Two of these beams carry a pallet conveyor on a robot's base, 240 a year. With x and y from the vehicle's centre and z from the base's bosses, the bolts are at x ±346.4, y 362, in sleeves 31.75 across that are welded into the beam; two cross tubes stand on it at x -465 (44 wide) and 440 (89 wide), with their undersides at z 38.1, and reach out to the conveyor's side walls at y 553. While a 1500 kg pallet crosses the front end, the front tube presses each beam with 8.2 kN and the rear one lifts it with 0.8 kN, many thousands of times.

The height of 38.1 is given, so strength has to come from width and wall. I take rectangular tube laid flat, 101.6 x 38.1 with a 4.76 wall, sawn to 1060 mm. It needs only two holes, drilled and chamfered.

The front tube presses 94 mm ahead of the bolt: 8.2 kN × 94 mm = 770 N m. At the section weakened by the 32 mm hole and its weld grooves, counted as empty, this gives about 81 MPa. The beam's middle lies 28 mm outside the bolts, which shortens the cross tubes' overhang to the side walls. The price is a twist of up to 230 N m, which enters round the sleeve. I estimate a local peak of 243 MPa there, still to be tested. S235 would yield, so the tube is S355. That answers yielding only: under repeated load a weld lasts no longer in S355 than in S235. With the usual curve for a weld's toe, 90 MPa at 2 million cycles and slope 3, 243 MPa allows 2 million × (90 / 243)³, or about 100,000 crossings. So the test must repeat the load for all the crossings of the beam's life.

The holes go through both walls. The sleeve is then welded above and below, and the bolt clamps solid steel and not a hollow tube. The sleeve ends flush with the tube, and the boss, 36 across, bears on the lower seam, which must be ground flat. Between square edges and the sleeve there would be a gap of only 0.125 mm a side, and the grinding would take the weld away. So each hole has a chamfer of 3 mm x 45° at its upper and lower outside edge, to be filled with weld up to the sleeve's end. Below it 1.76 mm of the wall stays, to hold the melt. Where the chamfer runs into the tube's rounded corner, it is still 2.6 mm deep at the hole.

The model, in CadQuery:

```python
"""Runner: the beam on the left; the right one is the same, turned over.

x is the brief's. y counts from the beam's middle, 390 from the vehicle's centre, and z from its mid-height, 19.05 above the bosses.
"""

import cadquery as cq

T5 = 4.76
ENDS = (1, -1)  # front, rear
BULKHEAD_X = 330
BOSS_SPIGOT = 28
MOUNT_X = BULKHEAD_X + (T5 + BOSS_SPIGOT) / 2
MOUNT_Y = 362
RUNNER, RUNNER_X, RUNNER_Y = (101.6, 38.1), (-490, 570), 390
RUNNER_WALL = T5  # it hands the load on to the bolt sleeves
BOLT_SLEEVE_HOLE = 32
WELD_GROOVE = 3  # chamfer at the holes' outside edges: its weld stays when the seam is ground flat for the boss


def tube(w, h, wall, x0, x1):
    return (
        cq.Workplane("YZ", origin=(x0, 0, 0))
        .rect(w, h)
        .extrude(x1 - x0)
        .edges("|X")
        .fillet(2 * wall)
        .faces("<X or >X")
        .shell(-wall)
    )


runner = tube(*RUNNER, RUNNER_WALL, *RUNNER_X)
for up in (1, -1):  # each countersink cuts the groove
    outside = cq.Plane((0, MOUNT_Y - RUNNER_Y, up * RUNNER[1] / 2), (1, 0, 0), (0, 0, up))
    runner = (
        runner.copyWorkplane(cq.Workplane(outside))
        .pushPoints([(end * MOUNT_X, 0) for end in ENDS])
        .cskHole(BOLT_SLEEVE_HOLE, BOLT_SLEEVE_HOLE + 2 * WELD_GROOVE, 90, depth=RUNNER[1] / 2)
    )

result = runner
```
